- Chamber of a vane pump's second stage, which compresses gas and water vapour to the atmosphere. Air must be let in after cut-off, so that the vapour leaves before it condenses.
- Datum: shaft axis, x towards inlet, y up; z from the front face.
- Rotor: 87.92 × 25.94 mm, 1,440 rpm, 0.04 mm gap at the top, 0.06 mm end play. Two opposed vanes stand out up to 16 mm.
- Front plate: gas 14 mm at (38,47); ballast air at (−45,40), from a check valve whose 6 mm spring bears on this piece; dowels (10,−68), (−36,54).
- Rear plate: pressure oil at (−6,−68), which also passes forward to the bearings; the 6 mm spring of its valve bears on this piece; dowels (10,−68), (0,53).
- Dowels: 6 mm, up to 7 mm proud. M8 tie bolts: (±49,66), (±40,−60).
- Exhaust flap on top: seat y=62, x −31 to 21, 24 mm wide, M4 screws x=13, z=13±5.5.
- Surroundings: oil to y=69 or higher, box walls x ±63, 12–80 °C.
- Quantity: 2,400 yearly.

Where the air enters matters most here. The inlet slot ends 18 mm above the axis on one side, and the ballast jet opens 15 mm above it on the other. After the trailing vane shuts the inlet, the rotor turns about 22° + 18° more before the leading vane uncovers the jet. Air therefore can't flow back to the first stage. The jet is a groove 3 mm wide and 1.5 mm deep in the front face.

The bore is 104 mm, centred 8 mm below the axis, as the rotor's gap and the vanes' reach require. The length of 26 mm leaves the end play. I sand-cast the piece in iron and grind bore and faces.

The inlet slot is only 12 mm deep, so the vanes keep 14 mm of bore to ride on. Oil enters by a groove of 1.5 × 0.3 mm, small enough to leave pressure for the bearings.

Gas leaves through a 14 mm port. Its flap seat lies 7 mm under the lowest oil level, so oil seals it.

CAD program (FreeCAD, mm):

```python
"""Low vacuum stator."""

import FreeCAD as App
import Part
from FreeCAD import Vector
import math

FRONT = Vector(0, 0, -1)
BACK = Vector(0, 0, 1)
UP = Vector(0, 1, 0)
SIDES, DRILL_POINT = (1, -1), 0.3


def level(z, places):
    return [(x, y, z) for x, y in places]


BORE_D = 104
OFFSET = 8
LOW_L = 26
STACK_X, STACK_TOP, STACK_BOTTOM, STACK_SADDLE = 59, 76, -76, 65
STACK_OUTLINE = [(18, STACK_BOTTOM), (25, -70), (50, -70), (50, -47), (STACK_X, -25), (STACK_X, 7), (56, 17), (56, 47), (STACK_X, 56), (STACK_X, STACK_TOP), (39, STACK_TOP), (37, STACK_SADDLE)]
TIE_BOLTS = [(49, 66), (-49, 66), (40, -60), (-40, -60)]
DOWELS, TAIL_DOWELS = [(10, -68), (-36, 54)], [(10, -68), (0, 53)]
DOWEL_SLIP = 6.02
DOWEL_PROUD = 7
TRANSFER, TRANSFER_D = (38, 47), 14
VALVE_SEAT_Y, VALVE_SEAT_W, EXHAUST_X, EXHAUST_D, FLAP_SCREW_X, FLAP_SCREW_Z = 62, 66, -20, 14, 13, 5.5
DISTRIBUTOR = (-6, -68)
BALLAST = (-45, 40)


def drill(part, how, places, out, d, depth, pitch=0):
    """Cuts holes into the piece in work; a tap drill runs on three pitches, a reamer's drill 1 mm."""
    into = out * -1
    for place in places:
        p = Vector(*place)
        part = part.cut(Part.makeCylinder(d / 2, depth, p, into))
        if how in ("tap", "ream"):
            pilot, run_on = (d - (pitch or 0.2)) / 2, depth + (3 * pitch or 1)
            part = part.cut(Part.makeCylinder(pilot, run_on, p, into))
            part = part.cut(Part.makeCone(pilot, 0, DRILL_POINT * 2 * pilot, p + into * run_on, into))
    return part


def channel(part, start, end, width, face, depth):
    """Cuts a round-ended slot into the end face at z = face."""
    a, b = Vector(*start, face - depth), Vector(*end, face - depth)
    along = (b - a).normalize() * (width / 2)
    across = Vector(-along.y, along.x, 0)
    edges = [
        Part.LineSegment(a - across, b - across),
        Part.Arc(b - across, b + along, b + across),
        Part.LineSegment(b + across, a + across),
        Part.Arc(a + across, a - along, a - across),
    ]
    slot = Part.Face(Part.Wire([e.toShape() for e in edges]))
    return part.cut(slot.extrude(Vector(0, 0, 2 * depth)))


def outline(z, inset):
    """The rounded stack outline at height z, drawn in by inset."""
    points = STACK_OUTLINE + [(-x, y) for x, y in STACK_OUTLINE[::-1]]
    corners = [Vector(x, y, z) for x, y in points]
    arcs = []
    for i, p in enumerate(corners):
        r = 9 if abs(p.x) > 45 else 4
        back = (corners[i - 1] - p).normalize()
        ahead = (corners[(i + 1) % len(corners)] - p).normalize()
        half = back.getAngle(ahead) / 2
        centre = p + (back + ahead).normalize() * (r / math.sin(half))
        tangent = r / math.tan(half)
        arc = [p + back * tangent, centre + (p - centre).normalize() * r, p + ahead * tangent]
        # the inset tightens outer corners and opens inner ones
        convex = back.cross(ahead).z < 0
        scale = (r - inset if convex else r + inset) / r
        arcs.append([centre + (q - centre) * scale for q in arc])
    edges = []
    for arc, following in zip(arcs, arcs[1:] + arcs[:1]):
        edges.append(Part.Arc(*arc).toShape())
        edges.append(Part.LineSegment(arc[2], following[0]).toShape())
    return Part.Wire(edges)


def stack_casting(length):
    """The outline that stators and plates share, drafted from a parting at half their length."""
    draft = length / 2 * math.tan(math.radians(1))
    return Part.makeLoft([outline(0, draft), outline(length / 2, 0), outline(length, draft)], True, True)


CHANNELS = [
    ("Inlet port", TRANSFER, (TRANSFER[0], 12), TRANSFER_D, 0, 12),
    ("Ballast jet", BALLAST, (BALLAST[0], 14), 3, 0, 1.5),
    ("Oil jet", DISTRIBUTOR, (-13, -57), 1.5, LOW_L, 0.3),
]
length = LOW_L

part = stack_casting(length)
part = part.cut(Part.makeBox(VALVE_SEAT_W, 10, length, Vector(-VALVE_SEAT_W / 2, VALVE_SEAT_Y, 0)))
part = part.cut(Part.makeCylinder(BORE_D / 2, length, Vector(0, -OFFSET, 0)))

# Tie bolts
part = drill(part, "drill", level(length, TIE_BOLTS), BACK, 9, length)
# Oil gallery
part = drill(part, "drill", level(length, [DISTRIBUTOR]), BACK, 4, length)
# Exhaust port
part = drill(part, "flat", [(EXHAUST_X, VALVE_SEAT_Y, length / 2)], UP, EXHAUST_D, 30)
# Flap screws
part = drill(part, "tap", [(FLAP_SCREW_X, VALVE_SEAT_Y, length / 2 + s * FLAP_SCREW_Z) for s in SIDES], UP, 4, 11, 0.7)
# Dowels
for places, out in ((level(0, DOWELS), FRONT), (level(length, TAIL_DOWELS), BACK)):
    part = drill(part, "ream", places, out, DOWEL_SLIP, DOWEL_PROUD + 1.5)

for _, *slot in CHANNELS:
    part = channel(part, *slot)

result = part
Part.show(result)
```
